- Small posts on a steel plate in a tape-cutting mechanism. One part should serve three places: anchor for the knife's return spring, stop at full swing, and stop at rest.
- Datum: the plate's face.
- An M5 screw comes through the plate from behind and reaches 7 mm into the post.
- The knife's arm is 3 mm thick and moves 3.5 to 6.5 mm from the face. It strikes the two stops.
- The spring pulls in the arm's middle plane, 5 mm from the face, with up to 51 N. Its hook is 1.4 mm wire and must not wander.
- The rest stop wears a rubber sleeve, 12 mm long with a 9.2 mm bore, held by its own grip.
- 1,200 a year.

All three jobs happen at the same distance from the plate, so one turned post can do them. I use 9.525 mm free-cutting bar, 14 mm long. The rubber sleeve stretches over it by 0.3 mm and stays put, with 2 mm of post to spare.

A groove 2 mm wide and 1.2 mm deep, centred 5 mm up, keeps the spring's hook in line with the arm. On the rest stop the sleeve covers it. At full swing the arm, 3.04 mm thick, strikes the post across the groove. If the groove were 3 mm wide, the arm would find only 0.02 mm of rim on either side, and could drop in and jam. A width of 2 mm still takes the 1.4 mm hook and gives the arm about 0.5 mm on each rim; that stop is still to be tested.

The M5 thread is 9 mm deep, 2 mm more than the screw uses. Under the groove about 1 mm of metal is left around it. That is enough, since 51 N at 5 mm is only 0.26 N m, and the screw fills the thread there. Both ends are chamfered by 0.5 mm, and the post is zinc plated.

The part in build123d (millimetres):

```python
"""Spring post."""

from build123d import *

Z = Vector(0, 0, 1)
FRAME = 3.04
PITCH = {4: 0.7, 5: 0.8, 6: 1, 8: 1.25, 10: 1.5}
LEAD_IN = 0.5
HEAD_IN = 41
ARM_SPACER_D = 9.525
KNIFE_IN = 34.5
HOOK_GROOVE, SPRING_POST = (2, 1.2), (14, 9)  # width and depth; length and thread


def aim(point, way=Z, across=None):
    """A place at the point whose z axis runs along the way."""
    return Plane(origin=Vector(point), x_dir=across, z_dir=Vector(way)).location


def pegs(starts, way, d, length, mode=Mode.ADD):
    with Locations(*[aim(start, way) for start in starts]):
        Cylinder(d / 2, length, align=(Align.CENTER, Align.CENTER, Align.MIN), mode=mode)


def holes(starts, way, d, depth):
    pegs(starts, way, d, depth, Mode.SUBTRACT)


def cones(starts, way, d, height):
    with Locations(*[aim(start, way) for start in starts]):
        Cone(d / 2, 0, height, align=(Align.CENTER, Align.CENTER, Align.MIN), mode=Mode.SUBTRACT)


def blind_threads(starts, way, d, depth):
    """Tapped holes, drilled three pitches deeper than their thread."""
    core, drilled = d - PITCH[d], depth + 3 * PITCH[d]
    holes(starts, way, d, depth)
    holes(starts, way, core, drilled)
    cones([Vector(start) + way * drilled for start in starts], way, core, 0.3 * core)


def outline(*corners):
    """A face through corners (x, y), or (x, y, radius) where they are rounded."""
    with BuildSketch() as face:
        area = sum(a[0] * b[1] - b[0] * a[1] for a, b in zip(corners, corners[1:] + corners[:1]))
        Polygon(*[corner[:2] for corner in corners[:: 1 if area > 0 else -1]], align=None)
        for x, y, radius in (corner for corner in corners if len(corner) > 2):
            fillet(face.vertices().sort_by_distance((x, y, 0))[0], radius)
    return face.sketch


def turned(*corners, mode=Mode.ADD):
    """Revolves corners (radius, z) about the z axis."""
    revolve(Plane.XZ * outline(*corners), Axis.Z, mode=mode)


def sleeve(d, bore, length, edge=0):
    """The corners of a plain sleeve; edge breaks its outer ends."""
    ends = [(d / 2 - edge, 0), (d / 2, edge), (d / 2, length - edge), (d / 2 - edge, length)] if edge else [(d / 2, 0), (d / 2, length)]
    return [(bore / 2, 0), *ends, (bore / 2, length)]


def hook_groove(d, z):
    """Keeps a tension spring's hook in its place."""
    wide, deep = HOOK_GROOVE
    turned((d / 2 - deep, z - wide / 2), (d / 2, z - wide / 2), (d / 2, z + wide / 2), (d / 2 - deep, z + wide / 2), mode=Mode.SUBTRACT)


SPRING_POST_HOOK = HEAD_IN - KNIFE_IN - FRAME / 2

length, thread = SPRING_POST
with BuildPart() as post:
    turned(*sleeve(ARM_SPACER_D, 0, length, LEAD_IN))
    hook_groove(ARM_SPACER_D, SPRING_POST_HOOK)
    blind_threads([(0, 0, 0)], Z, 5, thread)

result = post.part
```
